- Holds a ball bearing and a shaft seal where a 50 mm drive shaft passes through a casting's wall. One design must serve eight places in a gear hobbing machine.
- Wall: a bore of 110 mm, 45 mm deep, with four M8 threads on a 130 mm circle. The smallest machined pad is 156 mm across.
- Bearing 6210: 90 mm outside, 20 mm wide, fixed on the shaft. Its outer face lies 4 mm inside the wall's face.
- Seal: 50 × 72 × 8 mm. It keeps gear oil or grease in.
- Outside the wall, a bevel gear's hub turns 20 mm from the face.
- Load: 434 N m on a 61 mm tooth radius is 7.1 kN. With a gear overhung at both ends, × (280 + 83)/197 = 13 kN at worst.
- The longest shaft has 2280 mm between walls and may run 20 K warmer than its casting.
- 160 a year.

Eight places share one flanged iron casting, so the walls need only a plain bore and four threads.

- **Alignment:** the 110 mm spigot and the bearing seat are turned in one chucking, so the shaft runs true to the wall's bore.
- **Seat:** 90.015 mm, which lets the outer ring slide. The shoulder stands 0.3 mm behind the ring. Two housings give 0.6 mm, and the longest shaft grows 2280 × 11.5×10⁻⁶ × 20 = 0.52 mm.
- **Strength:** 13 kN on 90 × 20 mm is 7.2 MPa, light for iron. The spigot's wall is 10 mm.
- **Relief:** an 80 mm recess behind the shoulder, so that it meets the outer ring alone.
- **Flange:** 150 mm across, to stay on the smallest pad, and 14 mm thick, which leaves 6 mm to the bevel's hub. It takes the 8 mm seal from outside, against a 66 mm lip. The screw heads are sunk flush.

CAD program (OpenSCAD, mm):

```openscad
// Bearing housing 50.

$fn = 192;
eps = 0.01;

CLEARANCE = 9;      // M8
COUNTERBORE = 15;   // M8
BEARING = 90;       // 6210: outside
SEAL = [72, 8];     // DIN 3760: outside, width
H7 = 0.015;
SPIGOT_L = 25;
FLANGE_T = 14;
SHOULDER = 4;
SEAL_W = SEAL[1];
END_PLAY = 0.3;     // behind each outer ring, so that a shaft can grow

spigot = 110;
flange = 150;
bolt_circle = 130;
bolt_count = 4;
grip = 6;           // under the screw heads
edge = 1;           // chamfers and lead-ins

// A cylinder over span along the z axis.
module bore(d, span) {
    translate([0, 0, span[0]])
        cylinder(d = d, h = span[1] - span[0]);
}

// The spigot and flange, chamfered at both ends.
module stepped(hole) {
    rotate_extrude()
        polygon([
            [hole / 2, -SPIGOT_L],
            [spigot / 2 - edge, -SPIGOT_L],
            [spigot / 2, -SPIGOT_L + edge],
            [spigot / 2, 0],
            [flange / 2, 0],
            [flange / 2, FLANGE_T - edge],
            [flange / 2 - edge, FLANGE_T],
            [hole / 2, FLANGE_T]
        ]);
}

// The clearance holes of the screws, counterbored above the heads' seats.
module drill() {
    for (k = [0 : bolt_count - 1])
        rotate([0, 0, 45 + 360 * k / bolt_count])
            translate([bolt_circle / 2, 0, 0]) {
                bore(CLEARANCE, [-eps, grip + eps]);
                bore(COUNTERBORE, [grip, FLANGE_T + eps]);
            }
}

// A bore about the z axis, with a lead-in at each open end.
module fit_bore(d, span, leads = [1, 1]) {
    r = d / 2;
    low = span[0];
    top = span[1];
    rotate_extrude()
        polygon([
            if (leads[0] > 0)
                each [[0, low - eps], [r + leads[0], low - eps],
                      [r + leads[0], low], [r, low + leads[0]]]
            else
                each [[0, low], [r, low]],
            if (leads[1] > 0)
                each [[r, top - leads[1]], [r + leads[1], top],
                      [r + leads[1], top + eps], [0, top + eps]]
            else
                each [[r, top], [0, top]]
        ]);
}

module bearing_housing() {
    difference() {
        stepped(hole = SEAL[0] - 6);
        fit_bore(BEARING + H7, [-SPIGOT_L, END_PLAY - SHOULDER], [edge, 0]);
        bore(BEARING - 10, [-SHOULDER, 2]);
        fit_bore(SEAL[0], [FLANGE_T - SEAL_W, FLANGE_T], [0, edge]);
        drill();
    }
}

bearing_housing();
```
